Four of these grip the work in a self-centring lathe chuck. Places are measured outward from the middle of the carrier's cross slot, which lies 62.2 mm from the chuck's axis at mid-travel and moves 21.5 mm each way.
- Carrier: 21.7 mm wide; tongue 7.92 mm wide and 3.1 mm high along its top; cross slot 12.7 mm wide, 4.2 mm deep; two 3/8-16 UNC threads 44.45 mm apart, 17 mm deep.
- Work: bar from 8 to 80 mm from outside, rings from 50 mm bore from inside. Discs to 180 mm, for which the jaw may be taken off and re-fitted.
- Neighbours: three more jaws at 90°, all closing together.
- Height: up to 50 mm above the carrier.
- Load: 9 kN outward at mid-height.
- Chips, coolant and knocks from heavy bar.
- 8,000 a year.

One jaw has to do three jobs, so it is a staircase that can be turned end for end. Its steps are 37.5, 26.5 and 16.5 mm high. As fitted, the nose grips bar and the risers grip rings from inside. Reversed, the risers face inward and grip discs. Each riser is therefore round to suit a bore, with a hollow in the middle that leaves two edges for a disc over 110 mm. A smaller disc bears on the middle of the hollow.

Both ends are bevelled at 45° to a 4.5 mm flat, so four noses can close on small bar. Serrations across the gripping faces help them bite.

The tenon, 12.68 mm wide, takes the 9 kN on about 40 mm² of the carrier's slot, or some 220 MPa. That and the wear at the nose ask for 16MnCr5, milled from bar and case hardened to 58 HRC. Tenon and groove are then ground to fit. The gripping faces are ground last, in the chuck, so each jaw is stamped with its carrier's number and goes back on that carrier. Screw seats are 15.8 and 6.3 mm above the joint, which sinks the heads into the steps.

CAD program (CadQuery, mm):

```python
"""Top jaw."""

from math import radians, tan
import cadquery as cq

BODY_D = 200
JAW_AT, JAW_SEAT, NOSE, NOSE_FLAT = 62.2, 4, -38.5, 4.5
NOSE_STOCK, BACK_TAPER = 0.2, 0.04  # unloaded, a nose falls back from its tip by as much as the jaw tilts when it grips
RUNOUT_W, RUNOUT_DEPTH = 2.7, 0.4  # for the grinding wheel beside the tenon
TOOTH_ROOT = 18.7
TOP_W, TAIL, JAW_CHAMFER = 25.4, 36.5, 0.4
LOW_STEP, MID_STEP, TOP_STEP, PAD_H = 16.5, 26.5, 37.5, 0.8
STEPS = [(MID_STEP, -20.7, -16.1, -4.5), (LOW_STEP, 7.5, 12.5, 24.5)]  # height; places of the riser, the relief's edge and the pad
JAW_LEVELS = [TOP_STEP, MID_STEP + PAD_H, MID_STEP, LOW_STEP + PAD_H, LOW_STEP]
STEP_ARC_R, RISER_HOLLOW, RELIEF_DEPTH = 55, 0.9, 1.5
SERRATION_PITCH, SERRATION_DEPTH, SERRATION_ANGLE = 5, 2, 60
NOSE_SERRATIONS = [(NOSE, 8 + i * SERRATION_PITCH) for i in range(6)]
STEP_SERRATIONS = [(TAIL, 7 + i * SERRATION_PITCH) for i in range(2)] + [(riser, step + 6.5) for step, riser, _, _ in STEPS]
NOSE_LINE = [(JAW_AT + NOSE + BACK_TAPER, -TOOTH_ROOT), (JAW_AT + NOSE, JAW_SEAT + TOP_STEP)]  # radius from the chuck's axis and height above the chuck's face
TONGUE_W = 7.94
GROOVE_DEPTH = 3.6
CROSS_W = 12.7
TENON_H = 3.1
JOINT_PLAY = 0.02
JAW_SCREW_SPAN = 44.45
JAW_CBORE = 16.5
JAW_SCREW_XS = (-JAW_SCREW_SPAN / 2, JAW_SCREW_SPAN / 2)
JAW_SCREW_SEATS = (15.8, 6.3)
JAW_CLEAR = 10.5


def jaw_outline(width, end, pointed, stock=0):
    """The jaw seen from the front before its nose is ground: nose and, if pointed, tail are bevelled at 45 degrees; stock, here none, is left on the tail."""
    bevel = (width - NOSE_FLAT) / 2
    tail = [(end - bevel, width / 2), (end + stock, NOSE_FLAT / 2 - stock)] if pointed else [(end, width / 2)]
    side = [(NOSE - NOSE_STOCK, NOSE_FLAT / 2 - NOSE_STOCK), (NOSE + bevel, width / 2), *tail]
    return [(x, -y) for x, y in side] + side[::-1]


def nose_bore(seat):
    """What the wheel takes off the noses of carrier and top jaw in one pass; seat is the height of the joint, where z = 0, above the chuck's face."""
    (back_r, back), (tip_r, tip) = NOSE_LINE
    return (
        cq.Workplane("XZ", origin=(-JAW_AT, 0, -seat))
        .polyline([(0, back), (-back_r, back), (-tip_r, tip), (0, tip)])
        .close()
        .revolve(360, (0, 0, 0), (0, 1, 0))
    )


def serrations(places, way):
    """V grooves across gripping faces; way is 1 where they go in toward +x."""
    half = (SERRATION_DEPTH + 1) * tan(radians(SERRATION_ANGLE / 2))
    grooves = cq.Workplane("XZ")
    for x, z in places:
        grooves = grooves.polyline([(x - way, z + half), (x - way, z - half), (x + way * SERRATION_DEPTH, z)]).close()
    return grooves.extrude(TOP_W, both=True)


TENON_X = (CROSS_W - JOINT_PLAY) / 2

jaw = cq.Workplane("XY").polyline(jaw_outline(TOP_W, TAIL, pointed=True)).close().extrude(TOP_STEP)

for step, riser, relief, pad in STEPS:
    # A riser is round to grip in a bore, and hollow in the middle to grip a disc when the jaw is reversed
    floor = cq.Workplane("XY", origin=(0, 0, step - RELIEF_DEPTH))
    bore_grip = floor.pushPoints([(-JAW_AT, 0)]).circle(JAW_AT + riser).extrude(TOP_STEP)
    hollow = floor.pushPoints([(riser - RISER_HOLLOW + STEP_ARC_R, 0)]).circle(STEP_ARC_R).extrude(TOP_STEP)
    relief_cone = cq.Solid.makeCone(
        STEP_ARC_R + RELIEF_DEPTH, STEP_ARC_R, RELIEF_DEPTH, cq.Vector(relief + STEP_ARC_R, 0, step - RELIEF_DEPTH)
    )
    pad_disc = cq.Workplane("XY", origin=(pad + STEP_ARC_R, 0, step)).circle(STEP_ARC_R).extrude(PAD_H)
    space = (
        floor.rect(2 * TAIL + 2, TOP_W + 2)
        .extrude(TOP_STEP)
        .cut(bore_grip)
        .union(hollow)
        .cut(relief_cone)
        .cut(pad_disc)
    )
    jaw = jaw.cut(space)

jaw = (
    jaw.edges("%LINE")
    .filter(lambda e: e.Length() > NOSE_FLAT and abs(e.Center().y) > NOSE_FLAT)
    .filter(lambda e: min(abs(e.Center().z - z) for z in JAW_LEVELS) < 0.005)
    .chamfer(JAW_CHAMFER)
)

tenon = cq.Workplane("XY", origin=(0, 0, -TENON_H)).box(2 * TENON_X, TOP_W, TENON_H, centered=(True, True, False))
runouts = (
    cq.Workplane("XY")
    .pushPoints([(-TENON_X - RUNOUT_W / 2, 0), (TENON_X + RUNOUT_W / 2, 0)])
    .rect(RUNOUT_W, TOP_W)
    .extrude(RUNOUT_DEPTH)
)
groove = cq.Workplane("XY", origin=(0, 0, GROOVE_DEPTH)).rect(BODY_D, TONGUE_W).extrude(-TOP_W)
jaw = jaw.union(tenon).cut(runouts).cut(groove)

for x, seat in zip(JAW_SCREW_XS, JAW_SCREW_SEATS):
    jaw = (
        jaw.copyWorkplane(cq.Workplane("XY", origin=(0, 0, TOP_STEP)))
        .pushPoints([(x, 0)])
        .cboreHole(JAW_CLEAR, JAW_CBORE, TOP_STEP - seat)
    )

result = (
    jaw.cut(nose_bore(JAW_SEAT))
    .cut(serrations(NOSE_SERRATIONS, 1))
    .cut(serrations(STEP_SERRATIONS, -1))
)
```
